Background: a signal tower, 48 mm in diameter and 213 mm tall, stands on a bracket at the corner of a laboratory vehicle. Held only at its foot, it would shake and could be broken off by a knock.

Needed: a piece that steadies the tower near its top.

- The cabinet's flat wall is parallel to the tower, 29 mm from its axis.
- The wall is 2 mm sheet with two 4.5 mm holes, 42 mm apart and centred on the tower, 202 mm above its foot. M4 screws come from inside the cabinet and reach 8 mm past the outer face.
- The top tier is a buzzer, from 155 mm up. Cover as little of it as possible.
- A knock of 50 N at the top, from any side.
- The piece is slid on from above.
- Yearly need: 240.

The clip is a flat ring with one straight edge, laser-cut from 8 mm aluminium plate, tapped and powder coated. A flat outline needs no folding, and at 8 mm it covers little of the buzzer.

The bore is 48.6 mm, so the ring slides down over the tower with 0.3 mm all round and stops it from swaying. The outside is 58 mm, which leaves a wall of 4.7 mm. On the cabinet's side the outline runs out to a straight edge 29 mm from the axis, which bears on the wall over the full 58 mm.

The two M4 threads go into that edge, 42 mm apart and 11 mm deep. There they pass beside the bore and leave about 2 mm of metal to it. The plate's thickness leaves 2 mm above and below each thread. The screws come from inside, so no heads show.

The part in CadQuery (millimetres):

```python
"""Tower clip."""

import cadquery as cq

TOWER_D = 48
TOWER_OUT = 29
CLIP_T = 8
CLIP_D = 58
CLIP_HOLES = 42


def make_tower_clip():
    """Lies flat, round the tower's axis; its straight edge bears on the cabinet. Its underside, at z = 0, is 198 above the tower's foot."""
    return (
        cq.Workplane("XY")
        .moveTo(-CLIP_D / 2, TOWER_OUT)
        .lineTo(-CLIP_D / 2, 0)
        .threePointArc((0, -CLIP_D / 2), (CLIP_D / 2, 0))
        .lineTo(CLIP_D / 2, TOWER_OUT)
        .close()
        .moveTo(0, 0)
        .circle(TOWER_D / 2 + 0.3)
        .extrude(CLIP_T)
        .copyWorkplane(cq.Workplane("XZ", origin=(0, TOWER_OUT, CLIP_T / 2)))
        .pushPoints([(-CLIP_HOLES / 2, 0), (CLIP_HOLES / 2, 0)])
        .circle(4 / 2)
        .cutBlind(11)
    )


result = make_tower_clip()
```
